- Job: side member of the reclining back frame of a child's deck chair. The lower end stands on the ground as a front foot.
- All positions run from the main pivot, in millimetres, positive toward the head.
- Cross-bars join the inner face at -244, 550 and 584, with round tenons 16.9 in diameter and 15.5 long.
- At 0 the rail turns on an 8 mm sleeve from the seat frame inside it. The sleeve ends 18 mm out from this rail's inner face and carries a tight washer, 12 in diameter and 1.6 thick. The rail needs about 0.5 mm of play under the washer.
- At 346 another 8 mm sleeve passes outward to a prop arm. Its head, 12 in diameter and 1.5 thick, must be flush inside. The arm's near face is 22 mm from this rail's inner face.
- Loads: up to 350 N upward at the foot, 214 mm ahead of the pivot; 390 N of cloth pull at the head; 430 N from the prop arm.
- Folded length of the chair: 1,000 at most.
- Used on beach and lawn; 6,000 a year.

Acacia, routed from planed strip and oiled, stands the weather and takes all the holes in the two faces. The rail runs from -280 to 620, so it is 900 mm long and stays inside the folded limit. That leaves 27.5 mm of wood between each end mortise and the rail's end.

The section is 34 × 20 mm. The thickness fits the 22 mm before the prop arm and leaves 4 mm behind 16 mm deep mortises. Bending is worst at the main pivot: 350 N × 214 mm = 75 Nm. Even with the full 12.5 mm recess width taken out, that is about 20 MPa.

The two pivots differ. At 0 the hole is 8.5 mm, to run freely, with a recess 2.5 mm deep from outside. Its floor lies 17.5 mm from the inner face, which gives the 0.5 mm of play. At 346 the hole is 8.2 mm, with a 1.5 mm recess inside for the sleeve's head.

The shape is symmetrical, so one part serves both sides.

The model, in FreeCAD:

```python
"""Back rail."""

import FreeCAD as App
import Part
from FreeCAD import Vector

RAIL_W, RAIL_T, EDGE_R, END_R = 34, 20, 2, 14
BACK_FOOT, BACK_HEAD, PROP_PIVOT = -280, 620, 346
BAR_D = 24
BAR_INSET = 36
SLOT = 10
MORTISE_D = 17
MORTISE_DEPTH = 16
BAR_PITCH = BAR_D + SLOT
FOOT_BAR = BACK_FOOT + BAR_INSET
TOP_BAR = BACK_HEAD - BAR_INSET
HEAD_BAR = TOP_BAR - BAR_PITCH
BACK_BARS = [FOOT_BAR, HEAD_BAR, TOP_BAR]
NUT_HEAD_H = 1.5
RECESS_D = 12.5
NUT_L = 40
NUT_HOLE = 8.2
RUNNING_HOLE = 8.5
RAIL_GAP, END_PLAY = 2, 0.5
WASHER_RECESS = 2 * RAIL_T + RAIL_GAP + END_PLAY - NUT_L
start = BACK_FOOT
end = BACK_HEAD
mortises = BACK_BARS
bolts = [0]
nuts = [PROP_PIVOT]


def is_upright(edge):
    return edge.BoundBox.ZLength > RAIL_T / 2


part = Part.makeBox(RAIL_W, end - start, RAIL_T, Vector(-RAIL_W / 2, start, -RAIL_T))
part = part.makeFillet(END_R, [e for e in part.Edges if is_upright(e)])
part = part.makeFillet(EDGE_R, [e for e in part.Edges if not is_upright(e)])

for y in mortises:
    part = part.cut(
        Part.makeCylinder(MORTISE_D / 2, MORTISE_DEPTH, Vector(0, y, -MORTISE_DEPTH))
    )
for y in bolts:
    underside = Vector(0, y, -RAIL_T)
    part = part.cut(Part.makeCylinder(RUNNING_HOLE / 2, RAIL_T, underside))
    part = part.cut(Part.makeCylinder(RECESS_D / 2, WASHER_RECESS, underside))
for y in nuts:
    part = part.cut(Part.makeCylinder(NUT_HOLE / 2, RAIL_T, Vector(0, y, -RAIL_T)))
    part = part.cut(
        Part.makeCylinder(RECESS_D / 2, NUT_HEAD_H, Vector(0, y, -NUT_HEAD_H))
    )

result = part
Part.show(result)
```
